Behind a hand hole in a robot's elbow are the plugs of three motors. Fitters open it for service; otherwise it must keep out dust and splashed water (IP54). You are designing its cover.

Datum is the centre of four M4 threads, at x ±37.5 and z ±23 mm, on a milled boss. The boss runs from x −65 to +44 and z −34.6 to +34.6. Its end beyond x −46 is taken: the heads of four M3 screws stand there, at x −49.5, and a connector cowl from x −54.5 outward. The hole is 60 × 54 mm, from x −30.5 to +29.5. A rubber gasket, 0.8 mm thick when squeezed, lies between.

Mind the arm next to it: a stop on that arm sweeps over the lowest 6 mm of the boss, 7 mm above its face. Nothing loads the cover but its screws and a stray elbow. 400 robots a year, one cover each.

The passing stop settles the height: gasket and cover together must stay well under 7 mm. A flat plate 3 mm thick brings the top to 3.8 mm and leaves 3.2 mm of air. A domed or cast cover would gain nothing, since the hole needs no extra depth.

The plate is laser-cut from 5052 aluminium, tumbled to take the edges off, and powder coated. At 3 mm it is stiff enough to press the gasket between screws 75 and 46 mm apart.

It measures 87 × 68 mm with 5 mm corners, which keeps it on the boss all round and 3 mm clear of the M3 heads. It overlaps the hole by at least 13 mm at the ends and 7 mm above and below. Four 4.5 mm holes take M4 button screws. Their low heads stay clear of the strip that the stop sweeps.

CAD program (CadQuery, mm):

```python
"""Side cover, laid flat: the brief's x and z are x and y here, and its datum lies at (-14.5, 143). The outer face is on z = 0, the gasket's side at z = 3."""

import cadquery as cq

ORIGIN = (-14.5, 143)
CLEAR = {4: 4.5}
SIDE_COVER = (-58, 109, 29, 177, 5)
SIDE_SCREWS = (75, 46)
REAR_PLATE = 3

u0, v0, u1, v1, radius = SIDE_COVER

result = (
    cq.Workplane("XY", origin=(*ORIGIN, 0))
    .rect(u1 - u0, v1 - v0)
    .extrude(REAR_PLATE)
    .edges("|Z")
    .fillet(radius)
    .faces(">Z")
    .workplane(origin=(*ORIGIN, REAR_PLATE))
    .rarray(*SIDE_SCREWS, 2, 2)
    .hole(CLEAR[4])
)
```
